- Job: joins a drone motor's shaft, its steel magnet ring and the propeller. Turns clockwise from above, up to 23,300 rpm.
- Datum: the plane under the propeller's hub, z up along the axis.
- Hub: 12.6 mm across, 6.3 mm high. A ring in it, from z = 0.5 to 2.5, centres on a 4 mm diameter.
- Spinner: M4 × 0.7 left-hand, starts at z = 6.3, threaded 6.4 mm deep, tightened to 0.25 N m.
- Shaft, from below: 2.01 mm press seat from z = -2.55 to -0.3, then 1.99 mm up to 1.9, then a nose that tapers to 1.6 mm at its tip at 2.4, where it must stop.
- Magnet ring: outside 17.7 mm, bore 16.1 mm, top face at -1.3, bore free for 1.3 mm.
- Bearing shim: 2.9 mm across, top at -2.9; leave 0.1 mm.
- Coils reach -2.6, at radii 4.2 to 6.2 mm, and need air.
- Right-hand caps share the bench and must not be confused with these.
- 6,000 a year.

Everything here shares one axis, so I turn the cap from bar. Aluminium 7075-T6 gives the stud reserve for blade strikes. Tightening alone pulls it with 250/(0.2 × 4) = 310 N, or 35 MPa over the thread's 8.8 mm².

The reamed shaft hole has a flat floor at z = 2.4. The thread starts at 4, so hole and thread never weaken the same section. The stud ends at 11.5, which puts 5.2 mm of it in the spinner. Its 0.3 mm root radius stays below the hub's ring.

A bottoming reamer takes the hole to z = 2.2, where it narrows to 1.85 mm; there the shaft's nose is 1.76 mm across and passes. Reamed only to z = 2.0, the hole would catch the nose, still 1.91 mm across, and stop the shaft 0.08 mm short of the floor.

Underneath, a 5 mm boss ends at -2.8, 0.1 mm above the shim. The disc round it stays 0.3 mm clear of the coils. A 16.06 mm spigot enters the magnet ring by 1 mm and leaves room for glue.

Six 3 mm windows at a radius of 5.8 mm reach 1 mm past the hub, so air gets to the copper. A 1.6 mm dimple in the stud's tip marks the left-hand thread.

CAD program (build123d, mm):

```python
"""Left-hand bell cap. The plane under the propeller's hub, the brief's datum, lies at z = 15 here."""

from build123d import *

SHAFT_D = 2
SHAFT_TOP = 17.4
BELL_D = 17.7
RING_BORE = 16.1
RING_TOP = 13.7
BOND = 0.04
BOSS_D, BOSS_Z, CAP_Z, CAP_RIM, SEAT_D, SEAT_Z = 5, 12.2, 12.7, 14.3, 12, 15
WINDOWS, WINDOW_D, WINDOW_R = 6, 3, 5.8
STUD_D = 4
STUD_TOP = 26.5
STUD_ROOT_R = 0.3
DIMPLE_D = 1.6  # in the tip of a left-hand stud, to tell it by
SHAFT_DRILL, REAM_SHORT = 1.85, 0.2  # the hole has a flat floor; the reamer stops short of it, but deep enough for the shaft's nose to pass
EDGE = 0.3  # lead-in chamfers
UP = (Align.CENTER, Align.CENTER, Align.MIN)
DOWN = (Align.CENTER, Align.CENTER, Align.MAX)


def turned(profile):
    """A solid of revolution about z through (radius, z) points."""
    with BuildPart() as solid:
        with BuildSketch(Plane.XZ):
            Polygon(*profile, align=None)
        revolve(axis=Axis.Z)
    return solid.part


def cap_profile():
    """From the boss that faces the bearing, round the rim, to the tip of the propeller stud."""
    spigot = (RING_BORE - BOND) / 2
    return [
        (BOSS_D / 2, BOSS_Z), (BOSS_D / 2, CAP_Z), (spigot - EDGE, CAP_Z), (spigot, CAP_Z + EDGE), (spigot, RING_TOP), (BELL_D / 2, RING_TOP),
        (BELL_D / 2, CAP_RIM), (SEAT_D / 2, SEAT_Z), (STUD_D / 2, SEAT_Z), (STUD_D / 2, STUD_TOP - 0.5), (STUD_D / 2 - 0.5, STUD_TOP),
    ]


left_hand = True

blank = turned([(0, BOSS_Z), *cap_profile(), (0, STUD_TOP)])
bore, drill, reamed = SHAFT_D / 2, SHAFT_DRILL / 2, SHAFT_TOP - REAM_SHORT
hole = turned([(0, BOSS_Z), (bore + EDGE, BOSS_Z), (bore, BOSS_Z + EDGE), (bore, reamed), (drill, reamed), (drill, SHAFT_TOP), (0, SHAFT_TOP)])
with BuildPart() as cap:
    add(blank)
    fillet(cap.edges().filter_by(GeomType.CIRCLE).filter_by_position(Axis.Z, SEAT_Z, SEAT_Z).sort_by(SortBy.RADIUS)[0], STUD_ROOT_R)
    add(hole, mode=Mode.SUBTRACT)
    with PolarLocations(WINDOW_R, WINDOWS):
        Cylinder(WINDOW_D / 2, STUD_TOP, align=UP, mode=Mode.SUBTRACT)
    if left_hand:
        with Locations((0, 0, STUD_TOP)):
            Cone(0, DIMPLE_D / 2, DIMPLE_D / 2, align=DOWN, mode=Mode.SUBTRACT)

result = cap.part
```
